At the top of a loader's lift, one plate holds the upper ends of two guide shafts and the bearing housing that a lifting screw hangs from. With the screw's axis as datum, the 30 mm shafts stand 130 mm to front and rear, each with an M10 thread in its end. The housing has a 58 mm spigot and four M6 screws on a 72 mm circle. Four M6 pillars for the motor stand 38 mm left and right, 57 and 167 mm to the front.

Shelves carry the plate by M6 screws 186 mm to front and rear, 24 mm left and 36 mm right. M10 buffers hang below, 62 mm to front and rear, and a small box needs M4 at 31 mm left, 79 and 141 mm to the rear. The screw can push or pull with 2,400 N. There is room for 107 x 417 mm; 200 are needed a year.

Shafts and screw must be parallel, so their three seats belong in one piece, bored in one set-up. It is sawn from bright S235 flat bar, 100 x 410 x 15 mm, which fits the space.

The weakest section is at the housing's bore, where 42 mm of width remains. With the plate taken as supported only at the shelves, 2,400 x 372 / 4 = 223 N m acts on 42 x 15² / 6 = 1,575 mm³. That gives 142 MPa, against 235 MPa yield.

The guide shafts sit in recesses 3 mm deep in the underside, which fix their places. Countersunk M10 screws from above pull them in and stay flush. Housing and pillar screws, buffers and box use threads cut straight through the 15 mm, so no nuts are needed. The shelf screws have 6.6 mm clearance holes, which let the plate be aligned before they are tightened. Short lead-ins help shafts and housing into their seats.

CAD program (build123d, mm):

```python
"""Head plate."""

import math
from build123d import *

Z = Vector(0, 0, 1)
LOW = (Align.CENTER, Align.CENTER, Align.MIN)
CUT = Mode.SUBTRACT
SIDES = (-1, 1)
CLEAR = {3: 3.4, 4: 4.5, 5: 5.5, 6: 6.6, 8: 9, 10: 11, 16: 17}
SUNK_HEAD = 2.24  # of the thread's diameter, ISO 10642
LEAD_IN = 0.5
SHELF_X = 61
BELT_PITCH = 5
LIFT_X, GUIDE_Y, GUIDE_D, GUIDE_SEAT = 55, 130, 30, 3
END_PLATE_T = 15
END_PLATE_L = 410
HEAD_PLATE_W = 100
ANCHOR_Y = 186
HEAD_ANCHOR = 30
HEAD_ANCHOR_X = [SHELF_X - LIFT_X + s * HEAD_ANCHOR for s in SIDES]
BUFFER_Y = 62
BUFFER_STUD = 10
HOUSING_D = 58
HOUSING_PCD = 72
LIFT_BELT = (40, 24, 70)
PILLAR_AT = (38, 55)
HOIST_OFFSET = 18
HUB_SCREW = 31
HEAD_HUB_AT = (-31, 110)


def aim(at, way, across=None):
    """The place at a point, with its z axis along way."""
    return Location(Plane(origin=at, x_dir=across, z_dir=way))


def ring(diameter, angles):
    return [(diameter / 2 * math.cos(math.radians(a)), diameter / 2 * math.sin(math.radians(a))) for a in angles]


def pegs(points, way, d, length, mode=Mode.ADD):
    with Locations(*[aim(p, way) for p in points]):
        Cylinder(d / 2, length, align=LOW, mode=mode)


def holes(points, way, d, depth):
    pegs(points, way, d, depth, CUT)


def cones(points, way, d0, d1, depth):
    with Locations(*[aim(p, way) for p in points]):
        Cone(d0 / 2, d1 / 2, depth, align=LOW, mode=CUT)


def countersinks(points, way, size, depth):
    holes(points, way, CLEAR[size], depth)
    cones(points, way, SUNK_HEAD * size, size, (SUNK_HEAD - 1) * size / 2)


def seats(points, way, d, depth):
    """A fitting bore with its lead-in."""
    holes(points, way, d, depth)
    cones(points, way, d + 2 * LEAD_IN, d, LEAD_IN)


def belt_layout(driven, motor, teeth):
    """Pitch radii, distance between the axes and slant of the runs of a toothed belt."""
    r1, r2 = [n * BELT_PITCH / (2 * math.pi) for n in (driven, motor)]
    span = teeth * BELT_PITCH / 2
    for _ in range(8):
        slant = math.asin((r1 - r2) / span)
        span = (teeth * BELT_PITCH - r1 * (math.pi + 2 * slant) - r2 * (math.pi - 2 * slant)) / (2 * math.cos(slant))
    return r1, r2, span, slant


LIFT_BELT_SPAN = belt_layout(*LIFT_BELT)[2]
HOIST_Y = -LIFT_BELT_SPAN - HOIST_OFFSET
PILLARS = [(a * PILLAR_AT[0], b * PILLAR_AT[1]) for a in SIDES for b in SIDES]
DIAGONALS = (45, 135, 225, 315)
HOUSING_SCREWS = ring(HOUSING_PCD, DIAGONALS)

top = END_PLATE_T
with BuildPart() as plate:
    Box(HEAD_PLATE_W, END_PLATE_L, top, align=LOW)
    seats([(0, s * GUIDE_Y, 0) for s in SIDES], Z, GUIDE_D, GUIDE_SEAT)
    countersinks([(0, s * GUIDE_Y, top) for s in SIDES], -Z, 10, top)
    seats([(0, 0, top)], -Z, HOUSING_D, top)
    holes([(x, y, 0) for x, y in HOUSING_SCREWS + [(x, HOIST_Y + y) for x, y in PILLARS]], Z, 6, top)
    holes([(0, s * BUFFER_Y, 0) for s in SIDES], Z, BUFFER_STUD, top)
    holes([(HEAD_HUB_AT[0], HEAD_HUB_AT[1] + s * HUB_SCREW, 0) for s in SIDES], Z, 4, top)
    holes([(x, s * ANCHOR_Y, 0) for x in HEAD_ANCHOR_X for s in SIDES], Z, CLEAR[6], top)

result = plate.part
```
